A take-out robot's hollow steel stand has a column and a long tapered bracket, and needs its front and underside closed. Measured from the underside and centre of the stand's base, the two side plates have inner faces 112 mm apart. The column's front edge is at 145 mm. From there the bracket's lower edge rises from 185 mm high to 314 mm at the tip, 1600 mm out. Where the two edges meet, the side plates' corner is filled out with a radius of 55 mm. The piece meets the base plate at 19.5 mm and the top plate at 370.5 mm. It acts as the bracket's lower flange under about 2.4 kN m at the column, in a warm, dusty moulding shop. 150 are needed a year.

Column front, bracket underside and tip can be one strip, which saves two joints, one of them across the most loaded corner. I laser-cut it from 6 mm S235, 112 mm wide, and bend it twice by about 85 degrees with an inside radius of 6 mm.

At the column the strip lies about 185 mm below the top plate. If it carried the whole flange force alone, that would be 2400/0.185 = 13 kN on 112 x 6 mm, or 19 MPa. The thickness therefore serves stiffness and welding more than strength.

The strip is set back from the side plates' edges: 8 mm at the column, 2 to 3 mm under the bracket and 1 mm at the tip. In the corner between column and bracket it grows to about 25 mm, as the side plates are rounded to 55 mm there and the strip to 6 mm. The steps give the outside welds a corner to lie in. Both ends are cut square to butt against base and top.

CAD program (build123d, mm):

```python
"""Stand belly. The column's front web, the bracket's underside and its tip, in one strip."""

from build123d import *

BASE_T = 19.5
STAND_H, STAND_W, STAND_TOP_T = 380, 130, 9.5  # the top is milled from plate of 12 once the stand is welded
STAND_WALL, STAND_INSET, WEB_INSET = 6, 3, 8
COLUMN_FRONT = -145
STAND_TIP = -1600
ARM_ROOT_Z = 185
ARM_TIP_Z = 314
X, Y, Z = Vector(1, 0, 0), Vector(0, 1, 0), Vector(0, 0, 1)


def outline(corners):
    """A sketch through corners (u, v), or (u, v, radius) where they are rounded."""
    if sum(a[0] * b[1] - a[1] * b[0] for a, b in zip(corners, [*corners[1:], corners[0]])) < 0:
        corners = corners[::-1]
    with BuildSketch() as sketch:
        Polygon(*[c[:2] for c in corners], align=None)
        for c in corners:
            if len(c) > 2 and c[2]:
                fillet(sketch.vertices().sort_by_distance((c[0], c[1], 0))[0], c[2])
    return sketch.sketch


def across(axis, at):
    """The sketch plane across an axis: (y, z) across x, (x, z) across y, (x, y) across z."""
    return {"x": Plane.YZ.offset(at), "y": Plane.XZ.offset(-at), "z": Plane.XY.offset(at)}[axis]


def prism(axis, start, end, shape, mode=Mode.ADD):
    """Extrudes a sketch, or an outline's corners, along an axis."""
    sketch = outline(shape) if isinstance(shape, list) else shape
    extrude(across(axis, min(start, end)) * sketch, amount=abs(end - start), dir={"x": X, "y": Y, "z": Z}[axis], mode=mode)


def beside(points, distance):
    """The line through the points, moved to its left with mitred corners."""
    points = [Vector(p[0], p[1]) for p in points]
    lefts = [Z.cross((b - a).normalized()) for a, b in zip(points, points[1:])]
    pairs = zip([lefts[0], *lefts], [*lefts, lefts[-1]])
    return [tuple(p + (a + b) * (distance / (1 + a.dot(b))))[:2] for p, (a, b) in zip(points, pairs)]


def bent(points, t):
    """The section of a sheet that lies left of the points, with bends of one thickness' radius."""
    turns = [(b[0] - a[0]) * (c[1] - b[1]) - (b[1] - a[1]) * (c[0] - b[0]) for a, b, c in zip(points, points[1:], points[2:])]
    right = [0, *(2 * t if turn > 0 else t for turn in turns), 0]
    left = [0, *(t if turn > 0 else 2 * t for turn in turns), 0]
    return [(*p, r) for p, r in zip(points, right)] + [(*p, r) for p, r in zip(beside(points, t), left)][::-1]


STAND_UNDER = STAND_H - STAND_TOP_T
STAND_INNER = STAND_W / 2 - STAND_INSET - STAND_WALL

front, tip = COLUMN_FRONT + WEB_INSET, STAND_TIP + 1
with BuildPart() as belly:
    prism("x", -STAND_INNER, STAND_INNER, bent([(tip, STAND_UNDER), (tip, ARM_TIP_Z + 2), (front, ARM_ROOT_Z + 2), (front, BASE_T)], STAND_WALL))

result = belly.part
```
